Needed: 1,500 gears a year that turn a robot's wrist drive through 90° at equal speed. The mate will be cut with the same teeth. Distances are from the point where the two axes cross.

- Input shaft: 15 mm, with six grooves 4 wide and 1.8 deep, tip at 38. The grooves are full to 58. The gear slides onto it, and must drive without a key.
- Bearing: 25 x 42 x 9, from 30 to 39. A lip seal for a 25 mm shaft follows, from 40 to 47.
- A 16 mm spindle is pressed into the gear's front, from 20.5 to 35.5, and leads to a second bearing beyond the crossing point.
- A larger gear pair surrounds this one; the teeth must stay within 36 of the crossing point.
- 10.5 N·m, 26 at the peak; 3,000 rpm, in oil.
- The shop can't cut curved teeth.

Fifteen teeth of module 3 put the teeth's outer end 32 mm from the crossing point, inside the 36 allowed. The teeth are straight, as the shop can make them, and 8 wide. At the peak they carry 26 / 0.0197 = 1,320 N at mid-face. That bends a tooth with roughly 190 MPa, which suits 16MnCr5, case-hardened. Each tooth is thinned by 0.1 for backlash.

The blank is turned, the teeth are milled before hardening and polished after it. Behind them the hub is ground to 25.012, so the bearing's inner ring sits tight. The same diameter runs on to 52.5 and serves the seal. The last 3.5 mm are a smooth cone down to 22.5, about 20° a side, which leads the seal's lip on. A plain 0.5 mm edge at 45° would leave the end 24 across, 1.5 too wide, and could cut the lip or fold it back as the hub goes in.

The front bore is 15.98 for a light press on the spindle. With bearings on both sides the gear doesn't hang over. The rear 20 mm are broached with six ribs, 3.8 wide in the shaft's 4 mm grooves, so 0.1 of play is left on each flank. A funnel at the mouth guides the shaft in.

The model, in CadQuery:

```python
"""Small mitre gear."""

import math
import cadquery as cq

LEAD_IN = 0.5
PRESS, RING_FIT = 0.04, 0.012  # interference of a hub, and of a bearing's one tight ring


def half_tooth(module, teeth, r, backlash):
    """Half the angle that an involute tooth of 20 degrees covers at radius r."""
    involute = lambda a: math.tan(a) - a
    pressure = math.radians(20)
    base = module * teeth / 2 * math.cos(pressure)
    return (math.pi / 2 - backlash / module) / teeth + involute(pressure) - involute(math.acos(min(1, base / r)))


SPLINE_GROOVE = (4, 1.8)
SPLINE_DEPTH = 1.35
SPLINE_PLAY = 0.1  # on each flank, and on the diameter


def splined_bore(d, start, end):
    """The broach for a shaft of this diameter."""
    plane = cq.Workplane("XY", origin=(0, 0, start))
    ribs = (
        plane.polarArray(d / 2, 0, 360, 6)
        .rect(2 * SPLINE_GROOVE[1], SPLINE_GROOVE[0] - 2 * SPLINE_PLAY)
        .extrude(end - start)
    )
    return plane.circle((d + SPLINE_PLAY) / 2).extrude(end - start).cut(ribs)


MITRE_MODULE, MITRE_BACKLASH = 3, 0.1  # each tooth is so much thinner: a mesh has 0.07 modules of play
TEETH, FACE, FRONT, BACK = 15, 8, 20.5, 27.5
LARGE_MITRE_FRONT = 30
NEST_BEARING = (25, 42, 9)
SHAFT_D = 15
SMALL_MITRE_END = 56
SMALL_MITRE_SPLINE = (SHAFT_D, 36, SMALL_MITRE_END)
SMALL_JOURNAL, SPINDLE_D = NEST_BEARING[0] + RING_FIT, 16
SPINDLE_SEAT = SPINDLE_D - PRESS / 2  # this gear's front bore, which takes the spindle
HUB_CONE = (22.5, 3.5)  # the hub's rear end leads the seal's lip on: last diameter, length


def mitre_profile():
    """The turned blank: face, back and toe cones, hub and bore."""
    r, rise = MITRE_MODULE * TEETH / 2, MITRE_MODULE / math.sqrt(2)
    toe = 1 - FACE / (r * math.sqrt(2))
    start = toe * (r - rise) + 0.6
    journal, seat, bore = SMALL_JOURNAL / 2, SPINDLE_SEAT / 2, SHAFT_D / 2 - SPLINE_DEPTH
    return [
        # face and back cones
        (start * (r + rise) / (r - rise), start),
        (r + rise, r - rise),
        (2 * r - BACK, BACK),
        # hub
        (14, BACK),
        (14, LARGE_MITRE_FRONT - LEAD_IN),
        (14 - LEAD_IN, LARGE_MITRE_FRONT),
        (journal, LARGE_MITRE_FRONT),
        (journal, SMALL_MITRE_END - HUB_CONE[1]),
        (HUB_CONE[0] / 2, SMALL_MITRE_END),
        # the bore that is broached, with a funnel at its mouth
        ((SHAFT_D + 1) / 2, SMALL_MITRE_END),
        (bore, SMALL_MITRE_END - 2),
        (bore, SMALL_MITRE_SPLINE[1]),
        # spindle seat and recess
        (seat, SMALL_MITRE_SPLINE[1]),
        (seat, FRONT + LEAD_IN),
        (seat + LEAD_IN, FRONT),
        (2 * r * toe - FRONT, FRONT),
        (2 * r * toe - start, start),
    ]


def mitre_flank(count):
    """Points up the +y flank of the gap that lies on +x, at the heel, from the root to just over the tip."""
    r, virtual = MITRE_MODULE * TEETH / 2, TEETH * math.sqrt(2)
    points = []
    for k in range(count):
        height = MITRE_MODULE * (-1.2 + 2.3 * k / (count - 1))
        angle = (math.pi / virtual - half_tooth(MITRE_MODULE, virtual, r * math.sqrt(2) + height, MITRE_BACKLASH)) * math.sqrt(2)
        radius = r + height / math.sqrt(2)
        points.append(cq.Vector(radius * math.cos(angle), radius * math.sin(angle), r - height / math.sqrt(2)))
    return points


def gap(scale):
    """The edges of a tooth space: its two flanks, tip and root."""
    left = [p * scale for p in mitre_flank(8)]
    right = [cq.Vector(p.x, -p.y, p.z) for p in left]
    return [
        cq.Edge.makeSpline(left),
        cq.Edge.makeSpline(right),
        cq.Edge.makeLine(left[-1], right[-1]),
        cq.Edge.makeLine(left[0], right[0]),
    ]


toe, heel = gap(0.73), gap(1.03)
sides = [cq.Face.makeRuledSurface(a, b) for a, b in zip(toe, heel)]
ends = [cq.Face.makeRuledSurface(edges[0], edges[1]) for edges in (toe, heel)]
space = cq.Solid.makeSolid(cq.Shell.makeShell(sides + ends))
spaces = cq.Workplane("XY").newObject(
    [space.rotate((0, 0, 0), (0, 0, 1), 360 / TEETH * k) for k in range(TEETH)]
)

result = (
    cq.Workplane("XZ")
    .polyline(mitre_profile())
    .close()
    .revolve(360, (0, 0, 0), (0, 1, 0))
    .cut(spaces)
    .cut(splined_bore(*SMALL_MITRE_SPLINE))
)
```
